- Ends a boring head's stroke by landing on the feed cylinder, and trips a switch just before.
- Datum: the cylinder rod's axis and the landing face, a flat 46 mm in diameter.
- Above: the depth nut, with a spigot 27.92 mm in diameter and 6 mm long under a 31.5 mm shoulder. The disc turns with this nut when depth is set.
- Below: a urethane ring, 48 x 33 x 3 mm, takes the landing. It must be held from spreading, and stand 0.5 mm proud.
- Switch: a roller 4 mm long, lying 38.5 to 42.5 mm out from the axis and 6.5 mm to one side. Its top is 2.8 mm above the landing face; the switch's body ends 3.7 mm below that face.
- Load: 1,550 N, which is the cylinder's 1,320 N at 8 bar and about 230 N of the head's weight.
- Oil mist, wood dust.
- 600 a year.

Since the disc turns with the depth nut, it must meet the switch at any angle, so it is round. It is turned from a sawn slice of free-cutting steel and blackened.

The diameter is 83 mm to reach the roller: it covers about 2 mm of the roller's length, while a disc under 78 mm would miss it. With the ring 0.5 mm proud, the roller is pressed 2.3 mm by the time the head lands.

The disc is 6 mm thick, like the spigot's length, and bears on the nut's shoulder. Retaining compound in the 28 mm bore only keeps it there.

A groove 2.5 mm deep, 32.8 to 48.2 mm in diameter, holds the ring on both sides. The ring has 0.1 mm of play there, and is glued in so that it can't drop out. The groove leaves 3.5 mm of steel, the weakest place. The landing force acts 3.35 mm outside the groove's inner edge: 1,550 x 3.35 / (π x 32.8 x 3.5² / 6) = 25 MPa.

CAD program (build123d, mm):

```python
"""Stop disc. z = 0 is its underside, which stops 0.5 mm above the landing face."""

from build123d import *

BUMPER_D = 48
BUMPER_BORE = 33
BUMPER_SEAT_D, BUMPER_SEAT_BORE, BUMPER_SEAT_DEEP = BUMPER_D + 0.2, BUMPER_BORE - 0.2, 2.5
DISC_D, DISC_T = 83, 6
DEPTH_SPIGOT = 28
EDGE = 0.5  # chamfer on turned ends


def turn(*profile, mode=Mode.ADD):
    """Revolves a closed profile of (diameter, height) about z."""
    with BuildSketch(Plane.XZ, mode=Mode.PRIVATE) as half:
        Polygon(*[(d / 2, z) for d, z in profile], align=None)
    revolve(half.sketch.faces(), Axis.Z, mode=mode)


with BuildPart() as disc:
    turn((DEPTH_SPIGOT, 0), (DISC_D - 2 * EDGE, 0), (DISC_D, EDGE), (DISC_D, DISC_T - 1), (DISC_D - 2, DISC_T), (DEPTH_SPIGOT + 2 * EDGE, DISC_T),
         (DEPTH_SPIGOT, DISC_T - EDGE))
    turn((BUMPER_SEAT_BORE, 0), (BUMPER_SEAT_D, 0), (BUMPER_SEAT_D, BUMPER_SEAT_DEEP), (BUMPER_SEAT_BORE, BUMPER_SEAT_DEEP), mode=Mode.SUBTRACT)

result = disc.part
```
